Design the rear half of the top cover of a low robot, whose lift sinks through an opening in it.

Datum: the robot's middle and centre line, rearward positive, heights from the floor.
- Four posts with M5 threads end 195 mm up, 296 mm to each side, at 104 and 300 mm.
- The cover's rim sits just above the body's skin, which ends 139 mm up. There the body is 632 mm wide and reaches 466 mm back on the centre line; its rear end is bowed to a radius of 694 mm, and its corners are rounded by 54 mm.
- The front half adjoins at the middle.
- The lift's half-width is 185 mm up to 126 mm back, 141 mm up to 146, then narrows to 100 mm from 196 to 272. Keep 25 mm from it, for fingers.
- The tyres can rise to 192 mm.
- The load plate above stays on, never lower than 233 mm. The cover must come off to the rear.
- 1,000 a year.

The plate stays on, so the cover cannot lift off; it must slide out rearward. Its opening therefore runs out to the front edge and never narrows toward it. The half-width is 212 mm at the front, steps in behind 154 mm and is 127 mm from 208 to 298 mm back. That keeps at least 25 mm from the lift all round, and nothing catches as the cover slides.

A shell this large suits vacuum forming at 1,000 a year. It is 3 mm ABS, routed afterwards. The walls lean inward toward the roof and its edge is rounded by 10 mm, so the sheet draws evenly and comes off the tool.

The roof's underside rests on the posts at 195 mm, 3 mm above the highest tyre. Its top is at 198 mm, well under the plate. The M5 screws pass 6.6 mm holes, which take up the scatter of forming. The front edge stops 0.6 mm behind the middle, to leave a seam.

The model, in CadQuery:

```python
"""Rear cover."""

import math
import cadquery as cq


def sin(degrees):
    return math.sin(math.radians(degrees))


def cos(degrees):
    return math.cos(math.radians(degrees))


def both_sides(points):
    """The points, then their mirror images in reverse, so that half an outline gives the whole."""
    return [*points, *((-x, y) for x, y in reversed(points))]


CLEAR = {3: 3.4, 4: 4.5, 5: 5.5, 6: 6.6, 8: 9, 12: 13.5}
HALF_WIDTH, HALF_LENGTH, BOW_R, CORNER_R, WALL = 322, 472, 700, 60, 3
BELT_Z = 139
ROOF_Z = 198
SEAM = 0.6
COVER_INSET, ROOF_HALF_WIDTH, ROOF_HALF_LENGTH, ROOF_R = 5, 313, 449, 10
ROOF_OPENING = both_sides([(212, -184), (212, 154), (170, 154), (127, 208), (127, 298)])
COVER_POSTS = both_sides([(296, 104), (296, 300)])


def corner_centre(half_width, half_length):
    x = half_width - CORNER_R
    return x, half_length - BOW_R + math.sqrt((BOW_R - CORNER_R) ** 2 - x ** 2)


def footprint(z, inset, half_width, half_length):
    """The body in plan: straight sides, bowed ends, round corners."""
    (x, y), r = corner_centre(half_width, half_length), CORNER_R - inset
    angle = math.degrees(math.asin(x / (BOW_R - CORNER_R)))
    u, v = x + r * sin(angle), y + r * cos(angle)
    middle = (90 - angle) / 2
    p, q = x + r * cos(middle), y + r * sin(middle)
    end = half_length - inset
    return (
        cq.Workplane("XY", origin=(0, 0, z))
        .moveTo(x + r, -y)
        .lineTo(x + r, y)
        .threePointArc((p, q), (u, v))
        .threePointArc((0, end), (-u, v))
        .threePointArc((-p, q), (-x - r, y))
        .lineTo(-x - r, -y)
        .threePointArc((-p, -q), (-u, -v))
        .threePointArc((0, -end), (u, -v))
        .threePointArc((p, -q), (x + r, -y))
        .close()
        .val()
    )


def roof(depth, below=0):
    """The crown this deep under the top cover's skin; it may run on below the rim."""
    rim = BELT_Z + SEAM
    height = ROOF_Z - rim
    narrower = HALF_WIDTH - COVER_INSET - ROOF_HALF_WIDTH
    shorter = HALF_LENGTH - COVER_INSET - ROOF_HALF_LENGTH

    def section(f):
        return footprint(
            rim + f * height,
            COVER_INSET + depth,
            HALF_WIDTH - f * narrower,
            HALF_LENGTH - f * shorter,
        )

    body = cq.Solid.makeLoft([section(-below / height), section(1 - depth / height)], True)
    return cq.Workplane(obj=body).faces(">Z").edges().fillet(ROOF_R - depth)


def make_rear_cover():
    """The rear half of the top cover; it slides out lengthwise from under the plate."""
    opening = (
        cq.Workplane("XY", origin=(0, 0, 190))
        .polyline(ROOF_OPENING)
        .close()
        .extrude(10)
        .edges("|Z")
        .fillet(10)
    )
    post_holes = (
        cq.Workplane("XY", origin=(0, 0, 194))
        .pushPoints(COVER_POSTS)
        .circle(CLEAR[6] / 2)
        .extrude(6)
    )
    # seam between the halves
    rear = cq.Workplane("XY", origin=(0, SEAM, BELT_Z)).box(
        800, 500 - SEAM, 200 - BELT_Z, centered=(True, False, False)
    )
    return roof(0).cut(roof(WALL, 1)).cut(opening).cut(post_holes).intersect(rear)


result = make_rear_cover()
```
